Needed: the running rail for a 2 t robot carriage, 5 m on each side of a bed, 1,000 lengths a year at ten a machine.

Take the rail's centreline and back face as datum. The back sits in a milled seat, bedded in resin, between lips that reach 2 mm out from it. The seat has M10 threads on the centreline at 125 mm pitch. It is made in two 2.5 m lengths, and no rail joint may fall on the seat's joint.

Rollers of 62 mm diameter and 28 mm width run above and below, on tracks 49.5 mm apart. They cover the rail from 3.2 mm out from its back. A third roller of the same size turns on an upright axis and runs on the front face, 29.5 mm from the back. It covers the band from 3 to 31 mm below the centreline. Worst load is 35 kN on an upper or lower roller. The hall has metal dust.

A 62 mm roller at 35 kN, bearing on about 26 mm of width, presses with some 1,260 MPa. Soft steel would dent, so the rail is C45, milled, hardened and ground.

The section is 49.5 × 29.5. Five lengths of 1 m a side put a whole rail across the seat's middle joint. Each is 999.8 long, which leaves a 0.2 mm gap.

Eight screws hold a length. Their counterbores are 18 wide and 11 deep, so the 10 mm heads lie below the face. The side roller's band overlaps these holes. A strip 19 wide and 0.5 deep along the screws therefore takes the face out of contact there, and the roller runs on the unbroken 15 mm land below it.

The model, in CadQuery:

```python
"""Rail, lying on its back: x runs along it, y is up once it is mounted, z points out from its back. The origin is on the centreline of the back, half way along."""

import cadquery as cq

CLEAR = {3: 3.4, 4: 4.5, 5: 5.5, 6: 6.6, 8: 9, 10: 11, 12: 13.5, 16: 17.5, 24: 25}
CAP = {3: (5.5, 2.5), 4: (7, 3), 5: (8.5, 4), 6: (10, 5), 8: (13, 6), 10: (16, 8), 12: (18, 10), 16: (24, 14)}  # ISO 4762: head, key


def passing(m):
    """ISO 273 medium holes (fine for M24), counterbored for a cap screw."""
    return CLEAR[m], CAP[m][0] + 2, m + 1


RAIL_T = 29.5
RAIL_HIGH = 49.5
RAIL_LONG = 1000
RAIL_PITCH = 125
RAIL_RELIEF = (19, 0.5)  # along the screws: the side rollers run on the land below it, and touch no hole's edge
RAIL_HOLES = passing(10)


def make_rail():
    return (
        cq.Workplane("XY")
        .box(RAIL_LONG - 0.2, RAIL_HIGH, RAIL_T, centered=(True, True, False))
        .cut(
            cq.Workplane("XY", origin=(0, 0, RAIL_T - RAIL_RELIEF[1]))
            .box(RAIL_LONG, *RAIL_RELIEF, centered=(True, True, False))
        )
        .copyWorkplane(cq.Workplane("XY", origin=(0, 0, RAIL_T)))
        .rarray(RAIL_PITCH, 1, RAIL_LONG // RAIL_PITCH, 1)
        .cboreHole(*RAIL_HOLES)
    )


result = make_rail()
```
